I need the lid of a control box that hangs on the end of a plasma table, 30 a year. The air is full of conductive grinding dust, so it must seal.

The box is 640 x 340 mm outside, with 1.5 mm walls. The datum is the middle of its opening, x to the right and y up, depths from the rim. A foam strip, 10 mm wide and 3 mm thick, runs round the rim and should be squeezed to 2 mm. The long walls have pilots for 3.5 mm screws at x = ±200, 11 mm below the rim. On the short ends, air filters reach up to 23.5 mm below the rim.

The lid carries an emergency stop button and a reset button, each for a 22.3 mm hole and 42 mm deep behind the panel. There is room for them between x = 195 and 275, above y = 0. It also needs an M5 earth stud that presses into a 5 mm hole, near x = 280, y = 140. People hit the stop button hard.

The lid is a shallow pan whose skirt goes over the box, so dust has to turn a corner before it meets the foam. It is DC01, 1.5 mm thick, laser cut, folded, welded at the corners and painted.

Outside it measures 644 x 344 mm, which leaves 0.5 mm on every side of the box. Long sides that lay against the box would leave no room for paint: at about 0.08 mm a coat, on lid and box at both long sides, the lid would come out some 0.3 mm too narrow, and its welded corners can't spread. The screws draw the long sides in. The skirt makes it 22 mm deep. With the panel 2 mm above the rim, the skirt covers 18.5 mm of the box and stops 5 mm short of the filters.

Four 4 mm holes in the long sides, 14.5 mm below the lid's outer face, meet the pilots. As the screws come in from the side, their height sets the squeeze of the foam, however tight they are.

Both buttons sit at x = 235, at y = 90 and 30. The stop button is near a corner, where the folded skirt stiffens the panel. The earth stud has its 5 mm hole at (280, 140). The skirt's long edges are broken 0.3 mm by hand.

The model, in CadQuery:

```python
"""Control lid. z = 0 is its outer face, 3.5 mm outside the rim of the box, and z points out of the box; x and y are as in the brief."""

import cadquery as cq

EDGE_BREAK, LONG_EDGE = 0.3, 35  # sheets too large to tumble are deburred by hand at the bench, so no machine has a step for it
BUTTON_HOLE = 22.3
CASE, CASE_T, CASE_LID_H = (640, 340, 120), 1.5, 22
GASKET_GAP = 2
LID_Z = CASE[2] + GASKET_GAP + CASE_T
CASE_LID_SCREWS = [(x, CASE[2] - 11) for x in (-200, 200)]
LID_EARTH_AT = (280, 140)
BUTTONS = {"Stop button": (235, 90), "Reset button": (235, 30)}

ON = (True, True, False)


def channel(width, height, depth, t, r):
    """A folded U that hangs from z = 0, width across x and depth along y; each bend has an inside radius of r."""
    bottom = cq.Workplane("XY", origin=(0, 0, -height))
    outside = bottom.box(width, depth, height, centered=ON).edges("|Y and >Z").fillet(r + t)
    inside = bottom.box(width - 2 * t, depth, height - t, centered=ON).edges("|Y and >Z").fillet(r)
    return outside.cut(inside)


def pan(length, width, height, t, r):
    """A floor with four walls folded down corner to corner. The welds that close the corners aren't drawn"""
    relief = r + t + 0.5
    x, y = length / 2 - t - 0.2, width / 2 - t - 0.2
    bottom = cq.Workplane("XY", origin=(0, 0, -height))
    ends = bottom.rarray(length - t, 1, 2, 1).box(t, 2 * y, height - relief, centered=ON)
    sides = bottom.rarray(1, width - t, 1, 2).box(2 * x, t, height - relief, centered=ON)
    return (
        channel(length, height, width - 2 * relief, t, r)
        .union(channel(width, height, length - 2 * relief, t, r).rotate((0, 0, 0), (0, 0, 1), 90))
        .union(ends)
        .union(sides)
    )


edge_break = EDGE_BREAK

length, width, _ = CASE
lid = pan(length + 2 * CASE_T + 1, width + 2 * CASE_T + 1, CASE_LID_H, CASE_T, CASE_T)  # 0.5 clear of the box on every side, for the paint

# Long edges of the rim
lid = lid.faces("<Z").edges().filter(lambda edge: edge.Length() > LONG_EDGE).chamfer(edge_break)

# Buttons, earth and the screws through both long walls
lid = (
    lid.cut(cq.Workplane("XY").pushPoints(list(BUTTONS.values())).circle(BUTTON_HOLE / 2).extrude(-CASE_T))
    .cut(cq.Workplane("XY").center(*LID_EARTH_AT).circle(5 / 2).extrude(-CASE_T))
    .cut(
        cq.Workplane("XZ")
        .pushPoints([(x, z - LID_Z) for x, z in CASE_LID_SCREWS])
        .circle(4 / 2)
        .extrude(width, both=True)
    )
)

result = lid
```
